At each end of a robot's gas spring, an eye swings on a fixed 40 mm shaft, and this part keeps it from walking off. The shaft's end face has an M12 thread in its middle. A bronze thrust washer, 40.2 mm inside, 60 mm outside and 3 mm thick, lies between eye and cap, with its outer face level with the shaft's end to within the eye's 0.5 mm of play. That play must remain once everything is tight. The spring pushes with 15 kN across the shaft; any skew turns up to 1 kN of it sideways, against the cap. Fitters take it off whenever a spring is changed. 1,200 a year.

A plain disc does the job if it seats on the shaft and not on the washer. Drawn against the shaft's end face, it leaves the eye its 0.5 mm however hard the screw is tightened.

The disc is 60 mm across, so it backs the washer's full width, and stands 10 mm past the shaft all round. At 8 mm thick it hardly notices the side push: 1 kN pushes it away from the shaft, so only the screw's 18 mm head holds it; about 16 mm outside the head's edge, that push bends it with some 27 MPa. The thickness gives the M12 head a firm seat.

I turn it from C45 bar, which leaves the inner face flat and square to the 13.5 mm hole. The inner rim is broken by only 0.5 mm, to keep the washer supported. The outer rim has a 2 mm chamfer, as it is the outermost edge of the joint and gets knocked. The rim and the outer face are painted, except under the screw's head. The inner face stays bare and is greased: paint there would creep under the screw's load and slacken it, and would rub off on the bronze washer.

The part in build123d (millimetres):

```python
"""Trunnion cap."""

from build123d import *

CLEAR = {3: 3.4, 4: 4.5, 5: 5.5, 6: 6.6, 8: 9, 10: 11, 12: 13.5, 16: 17.5, 20: 22}  # ISO 273
TRUNNION_CAP = (60, 8)


def turned(*profile, mode=Mode.ADD):
    """Revolves a closed profile of (diameter, z) about Z."""
    with BuildSketch(Plane.XZ) as half:
        Polygon(*[(d / 2, z) for d, z in profile], align=None)
    revolve(half.sketch, axis=Axis.Z, mode=mode)


def trunnion_cap_profile():
    d, thick = TRUNNION_CAP
    return [(CLEAR[12], 0), (d - 1, 0), (d, 0.5), (d, thick - 2), (d - 4, thick), (CLEAR[12], thick)]


profile = trunnion_cap_profile()

with BuildPart() as part:
    turned(*profile)

result = part.part
```
